We need the foot for a table-top demonstrator that weighs 500 g and stands 250 mm high. Four feet sit at 90 degrees round an upright tube. Measure from the tube's axis and the table top.

- Tube: a flat seat with an M3 thread, 14.5 mm above the table. A 14 mm washer lies on it, so your foot bears at 28.5 mm from the axis.
- Table: dealers may screw the foot down with 3 mm screws, at places that suit their counter.
- Standing free, the unit must not tip when touched with 1 N at the top.
- Screwed down, one foot takes 15 N up or down at its outermost table screw.
- All four feet must stay within a 180 mm square, whose diagonals they follow.

Indoor use, in view of customers. 600 a year.

An upright for the tube and a flat leg for the table make this an L, 16 mm wide and 4 mm thick. I print it in PETG on its side, so the beads run round the bend instead of splitting there. At 600 a year it needs no mould.

The leg reaches 98 mm. On the diagonals that puts the tipping edge 75 mm from the axis: 4.9 N × 75 / 250 = 1.5 N at the top, against 1 N asked.

Three 3.2 mm holes at 44, 65 and 86 mm give the dealer a choice. The weakest section is in the upright, at the M3 screw: 15 N × 55 mm on 12.6 × 4 mm is about 25 MPa. At 2.5 mm thickness it would be 63 MPa, more than PETG bears.

Radii of 10 mm outside and 7 mm inside leave the bend 4.4 mm thick, slightly more than the legs. A 3.4 mm hole takes the M3 screw.

The model, in FreeCAD:

```python
"""Foot."""

import FreeCAD as App
import Part
from FreeCAD import Vector

FOOT_W, FOOT_T, FOOT_H, FOOT_REACH, FOOT_BEND = 16, 4, 23, 98, 8
FOOT_SCREW_Z, FOOT_HOLES, FOOT_HOLE = 14.5, (44, 65, 86), 3.2
FOOT_FLAT = 27
FOOT_WASHER_T = 1.5
FOOT_R = FOOT_FLAT + FOOT_WASHER_T
X = Vector(1, 0, 0)
Y = Vector(0, 1, 0)


def bar(points, width):
    """A bar along y, centred, with corners (x, z), or (x, z, radius) where one is rounded."""
    corners = [Vector(p[0], -width / 2, p[1]) for p in points]
    solid = Part.Face(Part.makePolygon(corners + corners[:1])).extrude(Y * width)
    for x, z, r in (p for p in points if len(p) == 3):
        corner = Vector(x, 0, z)
        edges = [e for e in solid.Edges if e.CenterOfMass.distanceToPoint(corner) < 0.01]
        solid = solid.makeFillet(r, edges)
    return solid


inside = FOOT_R + FOOT_T
foot = bar([(FOOT_R, FOOT_H), (FOOT_R, 0, FOOT_BEND + FOOT_T - 2), (FOOT_REACH, 0, 0.6), (FOOT_REACH, FOOT_T, 0.6), (inside, FOOT_T, FOOT_BEND - 1), (inside, FOOT_H, 0.6)], FOOT_W)
for r in FOOT_HOLES:
    foot = foot.cut(Part.makeCylinder(FOOT_HOLE / 2, FOOT_T + 2, Vector(r, 0, -1)))
foot = foot.cut(Part.makeCylinder(3.4 / 2, 7, Vector(FOOT_R - 1, 0, FOOT_SCREW_Z), X))

result = foot
Part.show(result)
```
